Core of a folding quadcopter; it joins four arms and surrounds the electronics. 100 a year, 0 to 55 °C. Datum: midway between the front pivots, underside z = 0, +x aft, mm.

- Front pivots (0, ±12.25), M3: arm undersides at z = 20, on 1 mm friction rings, 14 across with 7 bore. Screws from above pass through flanged lock nuts and end at z = 6.7; nuts: flange 8 × 1, 5.5 across flats, 4.5 high. Arm sockets 7 × 1.5 deep. Blind arm grooves, radius 8.6, 3.2 wide, 2.5 deep, run 180° from 50° inboard of aft; stop the arms at 0° and 120°.
- Rear pivots (90, ±34.5), M3: arms below, with 6.7 spigots entering 1.25. Their upright tabs, radii 7.5 to 11.75, must stop 30° inboard of forward, and on the line (97.5, ±34.95) to (101.6, ±32.9).
- Each pivot: 335 N clamp, 4 N thrust and a 12 N sideways push at up to 100 mm.
- Floor plate: M3 screws at (0, ±12.25) and (97, ±15), entering 5; 4 mm pins, 2 high, at (3, 0) and (97.5, 0).
- Inside: 36 square board at x = 44; radio gear behind.
- Folded motors: 23 diameter at (3, ±34.5).

The body holds four pivots in place and leaves its middle free, so it is an open frame, with walls about 4 mm thick beside the board. At 100 a year it is printed in ABS on its flat underside, and the pivot bores are drilled.

- The frame is 12 mm high. Only the front saddle rises to 19 mm, which puts the arms at z = 20 on their rings.
- On the saddle stand 6.7 mm spigots for rings and arms, and two curved lugs, 2.6 mm wide over 60°. In a 180° groove, that leaves 120° of travel.
- The front nuts slide into T-slots from the bay, so they cannot turn and need no second tool.
- The bay is up to 46 mm wide for the board and 29 mm behind it.
- The sides draw in ahead of x = 16 and clear the folded motors by about 1 mm.
- Shoulder and tail faces lie where the rear tabs must stop.
- Below, 4 mm holes take M3 heat-set inserts. The front pin hole is round and the tail one is a slot, so unequal shrinkage does not jam the plate.

The model, in build123d:

```python
"""Body. Origin between the front pivots, underside on z = 0."""

from math import acos, asin, cos, degrees, hypot, radians, sin, sqrt
from build123d import *

FRONT_SPAN = 24.5
FRONT_PIVOT_Y = FRONT_SPAN / 2
REAR_PIVOT_X = 90
REAR_PIVOT_Y = 34.5
EDGE = 0.4  # chamfer on bed edges and at the mouths of bores
PIVOT_BORE = 3.2
PLAY = 0.3  # between printed faces that slide
HEADROOM = 0.25  # one layer
RELIEF_W = 2.4  # strip across a bore in a bridged roof
ARM_W = 23.5
STOP_R = 8.6
STOP_W = 2.6
STOP_H = 2.25  # inside the groove
STOP_FROM = 50  # degrees from aft toward the centre line
STOP_ARC = 60
HUB_TOP = 11.5
FRICTION_T = 1
SOCKET_D = 7  # also the friction washer's bore
SOCKET_DEPTH = 1.5
SPIGOT_H = FRICTION_T + SOCKET_DEPTH - HEADROOM
BODY_Z = HUB_TOP + FRICTION_T
BODY_H = 12
BODY_TOP = BODY_Z + BODY_H
BOSS_R = 7
RISER_H = 7  # the front motors' screws, M2 cap heads on washers, hang 2.3 and pass 0.6 over the rear pivots
SADDLE_H = BODY_H + RISER_H
WAIST = 7.5  # neck between the front bosses
CHEEK_X = 16  # ahead of it the sides draw in to clear the folded rear motors
CHEEK_Y = 26
SIDE_Y = 27.5
SHOULDER_ANGLE = 30  # face that stops the folded rear arm
TAIL_X = 102
TAIL_W = 65.5
TAIL_Y = TAIL_W / 2
TAIL_ANGLE = 26  # face that stops the open rear arm
SIDE_BLEND = 6
BAY_FROM = 10
BAY_FRONT_Y = 18.5
BAY_CHEEK_L = 9
BAY_CHEEK_Y = 22
BAY_TO = 65
BAY_Y = 23
REAR_BAY_TO = 93  # room for receiver, video transmitter and the board's USB plug
REAR_BAY_Y = 14.5
BAY_CORNER = 3
TIE_X = 79.5
TIE_Y = 21.5
TIE_L = 4
TIE_W = 3
AERIAL_X = 90.5
AERIAL_Y = 20
AERIAL_D = 6
TAIL_SCREW_X = 97
TAIL_SCREW_Y = 15
INSERT_HOLE_DEPTH = 6
PIN_D = 4  # two pins of the nose plate locate it under the body
PIN_HOLE_DEPTH = 2.5
FRONT_PIN_X = 3
TAIL_PIN_X = (REAR_BAY_TO + TAIL_X) / 2  # in the middle of the tail's cross bar
TAIL_TRAVEL = 1  # body and plate shrink unequally: the front pin places them, the tail's pin sits in a lengthwise slot here, and the tail's screws pass through slots in the plate
NUT_TRAP_AF = 5.7
FLANGE_D = 8  # of a pivot nut
FLANGE_T = 1
PIVOT_NUT_H = 4.5
INSERT_D = 4  # its hole and its core; the knurl, 4.5 across, is melted into the wall and left off
FRONT_NUT_SEAT = BODY_TOP + FLANGE_T + HEADROOM  # the flange slides in on the body's top face
UP = (Align.CENTER, Align.CENTER, Align.MIN)
FLIP = (180, 0, 0)
SIDES = (-1, 1)  # left, right
FRONT_PIVOTS = [(0, side * FRONT_PIVOT_Y) for side in SIDES]
REAR_PIVOTS = [(REAR_PIVOT_X, side * REAR_PIVOT_Y) for side in SIDES]
TAIL_SCREWS = [(TAIL_SCREW_X, side * TAIL_SCREW_Y) for side in SIDES]
FLOOR_SCREWS = FRONT_PIVOTS + TAIL_SCREWS  # the front pair stands under the pivots, and ends short of their screws
FRONT_PIN, TAIL_PIN = (FRONT_PIN_X, 0), (TAIL_PIN_X, 0)


def polar(radius, angle, centre=(0, 0)):
    return (centre[0] + radius * cos(radians(angle)), centre[1] + radius * sin(radians(angle)))


def at(points, z, turn=(0, 0, 0)):
    return [Location((x, y, z), turn) for x, y in points]


def at_pivots(front_z, rear_z, turn=(0, 0, 0)):
    """Copies 1 and 2 at the front folds, 3 and 4 at the rear folds; left first."""
    return at(FRONT_PIVOTS, front_z, turn) + at(REAR_PIVOTS, rear_z, turn)


def both_sides(points):
    """A closed outline from its half on +y."""
    return [(x, -y) for x, y in points] + list(points)[::-1]


def corners_at(sketch, points):
    """The corners of a sketch at these points and at their mirror images."""
    return [v for v in sketch.vertices() if any(hypot(v.X - x, abs(v.Y) - y) < 0.01 for x, y in points)]


def tail_face(radius):
    """Where the body's left tail face crosses this radius, seen from the rear pivot."""
    corner = (TAIL_X - REAR_PIVOT_X, REAR_PIVOT_Y - TAIL_Y)
    along = corner[0] * cos(radians(TAIL_ANGLE)) + corner[1] * sin(radians(TAIL_ANGLE))
    return polar(sqrt(radius**2 - hypot(*corner) ** 2 + along**2) - along, TAIL_ANGLE, corner)


def roofed_pocket(outline, depth):
    """A pocket under a roof on z = 0. A strip across the bore lies a layer higher, so that the roof bridges without support."""
    with BuildPart() as pocket:
        extrude(outline, depth, dir=(0, 0, -1))
        with BuildSketch():
            add(outline)
            Rectangle(RELIEF_W, ARM_W, mode=Mode.INTERSECT)
        extrude(amount=HEADROOM)
    return pocket.part


def nut_slot(length):
    """What is cut for a pivot nut, which slides in from +x and bears on z = 0; both lanes widen toward the mouth."""
    def lane(width):
        return both_sides([(0, width / 2), (width / 2, width / 2), (length, width / 2 + EDGE)])

    with BuildSketch() as flange:
        Circle((FLANGE_D + PLAY) / 2)
        Polygon(*lane(FLANGE_D + PLAY), align=None)
    flange_room = roofed_pocket(flange.sketch, FLANGE_T + HEADROOM)
    with BuildPart() as slot:
        add(flange_room)
        with BuildSketch():  # holds the flats
            RegularPolygon(NUT_TRAP_AF / 2, 6, major_radius=False)
            Polygon(*lane(NUT_TRAP_AF), align=None)
        extrude(amount=PIVOT_NUT_H + HEADROOM, dir=(0, 0, -1))
    return slot.part


def fold_spigot():
    """Stands on a fold's lower face, z = 0."""
    with BuildPart() as spigot:
        Cylinder((SOCKET_D - PLAY) / 2, SPIGOT_H, align=UP)
        chamfer(spigot.edges().sort_by(Axis.Z)[-1], EDGE)
    return spigot.part


def fold_socket():
    """What is cut for the spigot from a fold's upper face, z = 0."""
    with BuildSketch() as bore:
        Circle(SOCKET_D / 2)
    room = roofed_pocket(bore.sketch, SOCKET_DEPTH)
    with BuildPart() as socket:
        with Locations((0, 0, SOCKET_DEPTH)):
            add(room)
        Cone(SOCKET_D / 2 + EDGE, SOCKET_D / 2, EDGE, align=UP)
    return socket.part


def tail_slot(width, mouth, depth):
    """What is cut upward from z = 0 for a slot along x, whose mouth is countersunk at 90 degrees."""
    with BuildPart() as slot:
        with BuildSketch():
            SlotCenterToCenter(TAIL_TRAVEL, mouth)
        extrude(amount=(mouth - width) / 2, taper=45)
        with BuildSketch():
            SlotCenterToCenter(TAIL_TRAVEL, width)
        extrude(amount=depth)
    return slot.part


def stop_arc(width, height, arc):
    """The left stop's lug or its groove, round the pivot and standing on z = 0."""
    with BuildPart() as stop:
        with BuildSketch(Plane.XZ.rotated((0, 0, STOP_FROM))) as section:
            with Locations((STOP_R, 0)):
                Rectangle(width, height, align=(Align.CENTER, Align.MIN))
            chamfer(section.vertices().group_by(Axis.Y)[-1], EDGE)
        revolve(axis=Axis.Z, revolution_arc=arc)
    return stop.part


front, rear = FRONT_PIVOTS[1], REAR_PIVOTS[1]
to_cheek = Vector(CHEEK_X, CHEEK_Y - FRONT_PIVOT_Y)
cheek_start = polar(BOSS_R, degrees(asin(to_cheek.Y / to_cheek.length) + acos(BOSS_R / to_cheek.length)), front)
shoulder = polar((REAR_PIVOT_Y - SIDE_Y) / sin(radians(SHOULDER_ANGLE)), 180 + SHOULDER_ANGLE, rear)
tail_root = (REAR_PIVOT_X + tail_face(BOSS_R)[0], REAR_PIVOT_Y - tail_face(BOSS_R)[1])
spigot, socket, slot = fold_spigot(), fold_socket(), nut_slot(BAY_FROM)
pin_slot = tail_slot(PIN_D + PLAY, PIN_D + PLAY + 2 * EDGE, PIN_HOLE_DEPTH)
lug = stop_arc(STOP_W, FRICTION_T + STOP_H, STOP_ARC).moved(Location((*FRONT_PIVOTS[0], SADDLE_H)))
with BuildSketch() as saddle:
    with Locations(*FRONT_PIVOTS):
        Circle(BOSS_R)
    Rectangle(WAIST, FRONT_SPAN)
    Rectangle(BOSS_R, FRONT_SPAN + 2 * BOSS_R, align=(Align.MIN, Align.CENTER))  # square at the back, where the nuts go in
with BuildPart() as body:
    with BuildSketch() as outline:
        Polygon(*both_sides([front, cheek_start, (CHEEK_X, CHEEK_Y), shoulder, rear, tail_root, (TAIL_X, TAIL_Y)]), align=None)
        fillet(corners_at(outline, [(CHEEK_X, CHEEK_Y), shoulder]), SIDE_BLEND)
        add(saddle.sketch)
        with Locations(*REAR_PIVOTS):
            Circle(BOSS_R)
    extrude(amount=BODY_H)
    with BuildSketch() as bay:  # wide for the boards, narrow behind them
        Polygon(*both_sides([(BAY_FROM, BAY_FRONT_Y), (BAY_FROM + BAY_CHEEK_L, BAY_CHEEK_Y), (BAY_TO, BAY_Y), (BAY_TO, REAR_BAY_Y), (REAR_BAY_TO, REAR_BAY_Y)]), align=None)
        fillet(bay.vertices(), BAY_CORNER)
    extrude(amount=BODY_H, mode=Mode.SUBTRACT)
    chamfer(body.edges().group_by(Axis.Z)[0], EDGE)
    extrude(Plane.XY.offset(BODY_H) * saddle.sketch, RISER_H)
    add([lug, mirror(lug, Plane.XZ, mode=Mode.PRIVATE)])
    with Locations(*at(FRONT_PIVOTS, SADDLE_H)):
        add(spigot)
    with BuildSketch():  # slots for a cable tie, and ways for the aerial leads
        with Locations(*[(TIE_X, side * TIE_Y) for side in SIDES]):
            Rectangle(TIE_L, TIE_W)
        with Locations(*[(AERIAL_X, side * AERIAL_Y) for side in SIDES]):
            Circle(AERIAL_D / 2)
    extrude(amount=BODY_H, mode=Mode.SUBTRACT)
    with Locations(*at_pivots(SADDLE_H + SPIGOT_H, BODY_H)):
        CounterSinkHole(PIVOT_BORE / 2, PIVOT_BORE / 2 + EDGE, counter_sink_angle=90)
    with Locations(*at(FRONT_PIVOTS, FRONT_NUT_SEAT - BODY_Z)):  # the nuts go in from the bay
        add(slot, mode=Mode.SUBTRACT)
    with Locations(*REAR_PIVOTS):
        add(socket, mode=Mode.SUBTRACT)
    with Locations(*at(FLOOR_SCREWS, 0, FLIP)):
        CounterSinkHole(INSERT_D / 2, INSERT_D / 2 + EDGE, INSERT_HOLE_DEPTH, 90)
    with Locations(*at([FRONT_PIN], 0, FLIP)):
        CounterSinkHole((PIN_D + PLAY) / 2, (PIN_D + PLAY) / 2 + EDGE, PIN_HOLE_DEPTH, 90)
    with Locations(TAIL_PIN):
        add(pin_slot, mode=Mode.SUBTRACT)

result = body.part
```
